In a camera's gear drive, three coil springs press a toothed wheel along its axis. Something must hold their outer ends.

- The springs are 8.8 mm across, centred at radius 16 mm and 120° apart, and push with up to 20 N each.
- Inside each spring stands a post, 6.3 mm across at its tip. All three tips lie in one plane. An M3 screw with a 5.6 mm head passes through each post and is to hold this part as well.
- A bundle of leads up to 15 mm across runs through the middle on one of the axes.
- A belt pulley turns nearby. Its edge comes within 30 mm of the wheel's axis, 2.2 mm above the post tips.
- Dry indoor use with some grease about.
- 8,000 a year, two per camera.

All three springs can share one flat ring. It is laser-cut from DC01 steel sheet: the outline is simple, and 8,000 a year doesn't call for a stamping die. Zinc plating keeps rust out of the grease.

The springs cover radii from 11.6 to 20.4 mm. The ring runs from 10 to 22 mm, so each spring has 1.6 mm of metal beyond it on both sides. The 20 mm opening clears the 15 mm bundle, and the outer edge stays 8 mm short of the pulley.

Sheet of 1.2 mm is enough, because each 20 N push acts right round a screw and hardly bends the ring.

Three 3.4 mm holes at radius 16 mm take the M3 screws. They are smaller than the post tips, so the ring rests squarely on all three. It has no front or back and can't be fitted the wrong way up.

The model, in OpenSCAD:

```openscad
// Spring retainer.

$fn = 96;

CLEAR_3 = 3.4;  // ISO 273 clearance hole
THIRDS = [90, 210, 330];
RETAINER_T = 1.2;
WHEEL_SCREW_R = 16;

linear_extrude(RETAINER_T)
    difference() {
        circle(22);
        circle(10);
        for (a = THIRDS)
            rotate(a) translate([WHEEL_SCREW_R, 0]) circle(d = CLEAR_3);
    }
```
